A small camera block tilts between two printed cheeks at the front of a rover. A servo holds one side; this part is the bearing on the other. Distances run inward along the tilt axis from the cheek's outer face.

- The cheek has a 5.3 mm hole to a depth of 6.4 mm, with a counterbore 8.6 mm across and 1.3 mm deep at its outer end.
- The block begins at 7 mm, with a 5.3 mm bore that has a 0.5 mm lead-in at its mouth and opens into the camera's space at 11.5 mm. Nothing may stand into that space.
- A metal part closes the outside, 0.2 mm from the cheek.
- It goes in from outside, after the block is in place.
- The block turns through 110 degrees. A knock may put the rover's full weight, 41 N, on this side.
- Damp and dust; 100 a year.

Fitting from outside, with a metal part closing the hole behind it, means that the pin needs no thread or clip. A head is enough to stop it going in too far.

I turn it from C360 brass bar in one chucking. Brass cuts cleanly, doesn't rust, and runs well against printed plastic. The shank is 4.95 mm, which turns freely in the 5.3 mm holes. Its length of 10 mm ends 0.2 mm short of the camera's space and puts 4.3 mm in the block.

The 8 mm head is 1.2 mm thick and lies 0.1 mm below the cheek's face. A 0.5 mm chamfer on the tip finds the block's bore. Under 41 N the shank's shear is 41 / 19.2 mm² = 2.1 MPa, and the pressure on the block's plastic is about 41 / (4.95 x 3.3) = 2.5 MPa.

The model, in build123d:

```python
"""Pivot pin. The origin is on the axis under the head, 1.3 mm in from the cheek's outer face; z points outward, so the shank runs toward -z."""

from build123d import *

LEAD_IN = 0.5
PIN_D = 5
PIN_L = 10
PIN_HEAD_D = 8
PIN_HEAD_T = 1.2


def turned(*points):
    """A solid of revolution about z through (radius, height) points."""
    return Solid.revolve(Face(Wire.make_polygon([(r, 0, z) for r, z in points])), 360, Axis.Z)


PIN_SHANK = PIN_D - 0.05

with BuildPart() as pin:
    add(turned((0, PIN_HEAD_T), (PIN_HEAD_D / 2, PIN_HEAD_T), (PIN_HEAD_D / 2, 0), (PIN_SHANK / 2, 0), (PIN_SHANK / 2, LEAD_IN - PIN_L), (PIN_SHANK / 2 - LEAD_IN, -PIN_L), (0, -PIN_L)))

result = pin.part
```
